The water tank of a window cleaning robot needs a closure that can't get lost. It lies in an oval recess 17.6 x 41 mm and 2.5 deep; from the recess's middle, the filler bore of 11 mm is at y 4.6 and a spare 4 mm hole at y -12, both through necks that end 4 mm below the recess's floor, with about 17 mm of free height under that floor. On the glass up to 30 mm of plain water can stand over the filler, yet air has to get in as the tank empties. Wet fingers open it at every filling; 60,000 a year.

One piece has to seal, vent, stay attached and open easily, so I press it from silicone, soft enough for its undercuts to be pulled from the mould.

The stopper is 11.5 mm across in the 11 mm bore, and a 12.3 mm bead catches under the neck. A 4.4 mm stud fills the spare hole and ends in a 6.6 mm barb, which stays in when the stopper comes out. A thin tail, reaching 16 mm below the flap, is there to pull the barb through at assembly: when the barb's cone meets the edge of the hole, about 5.5 mm of tail stands out of the neck to hold. A tail 3 mm shorter would leave only about 2.5 mm, too little to grip; this one still fits the free height.

Air enters by a 0.6 mm hole in the stopper. Surface tension closes it to water up to 4 x 0.072 / 0.0006 = 480 Pa, or 49 mm of head, against the 30 mm that can stand there. Detergent would lower that.

The flap is 2.2 mm thick, so it lies below the recess's rim, and its narrowed tab leaves over 3 mm at the end for a fingernail.

The part in build123d (millimetres):

```python
"""Plug. A flap with a finger tab, a dimpled stopper and a stud that tethers it."""

import math
from build123d import *

DRAFT = 1
GAP = 0.2  # between a neck's end and the bead or barb under it
PLUG_W = 15.8
PLUG_T = 2.2
PLUG_HEEL_Y, TAB_ROOT_Y, TAB_NECK, TAB_TIP = -19.4, 6.6, (5.4, 11), (3.8, 17.1)
FILLER_Y, DIMPLE_D = 4.6, 9.4
FILLER_D, FILLER_L, BEAD, PLUG_VENT = 11, 4, 0.4, 0.6
TETHER_Y, TETHER_D, BARB_D, TAIL = -12, 4, 6.6, (2.4, 12)  # the tail reaches 16 below the flap, to leave enough to grip
UP = (Align.CENTER, Align.CENTER, Align.MIN)
CUT = Mode.SUBTRACT


def lean(height, draft=DRAFT):
    return abs(height) * math.tan(math.radians(draft))


def rounds(spots, d, z0, z1, draft=DRAFT, mode=Mode.ADD):
    """Round bosses or cores from z0 to z1, d across at z1 and wider toward z0 by the draft."""
    with Locations(*[Location((x, y, z0), (180 * (z1 < z0), 0, 0)) for x, y in spots]):
        if draft:
            Cone(d / 2 + lean(z1 - z0, draft), d / 2, abs(z1 - z0), align=UP, mode=mode)
        else:
            Cylinder(d / 2, abs(z1 - z0), align=UP, mode=mode)


half = PLUG_W / 2
with BuildPart() as plug:
    with BuildSketch() as flap:
        with BuildLine():
            side = [(half, PLUG_HEEL_Y + half), (half, TAB_ROOT_Y), TAB_NECK, TAB_TIP]
            Polyline(*side, *[(-x, y) for x, y in side[::-1]])
            ThreePointArc((-half, PLUG_HEEL_Y + half), (0, PLUG_HEEL_Y), side[0])
        make_face()
        fillet([v for v in flap.vertices() if v.Y > 0], 3)
    extrude(amount=PLUG_T)
    fillet(plug.edges().group_by(Axis.Z)[-1], 0.5)
    for y, d, bead in ((FILLER_Y, FILLER_D + 0.5, BEAD), (TETHER_Y, TETHER_D + 0.4, (BARB_D - TETHER_D - 0.4) / 2)):
        rounds([(0, y)], d, 0, -FILLER_L - GAP, 0)
        rounds([(0, y)], d - 2 * bead, -FILLER_L - GAP, -FILLER_L - GAP - 2 * bead / lean(1, 30), 30)  # bead or barb that catches under its neck
    rounds([(0, TETHER_Y)], TAIL[0] - 0.4, -FILLER_L, -FILLER_L - TAIL[1])  # the barb is pulled through by this tail
    rounds([(0, FILLER_Y)], PLUG_VENT, 0, -2 * FILLER_L, 0, CUT)  # lets air in as the tank empties; water's surface tension shuts it
    with Locations((0, FILLER_Y, PLUG_T + 0.5)):
        Sphere(math.hypot(DIMPLE_D / 2, 0.5), rotation=(90, 0, 0), mode=CUT)

result = plug.part
```
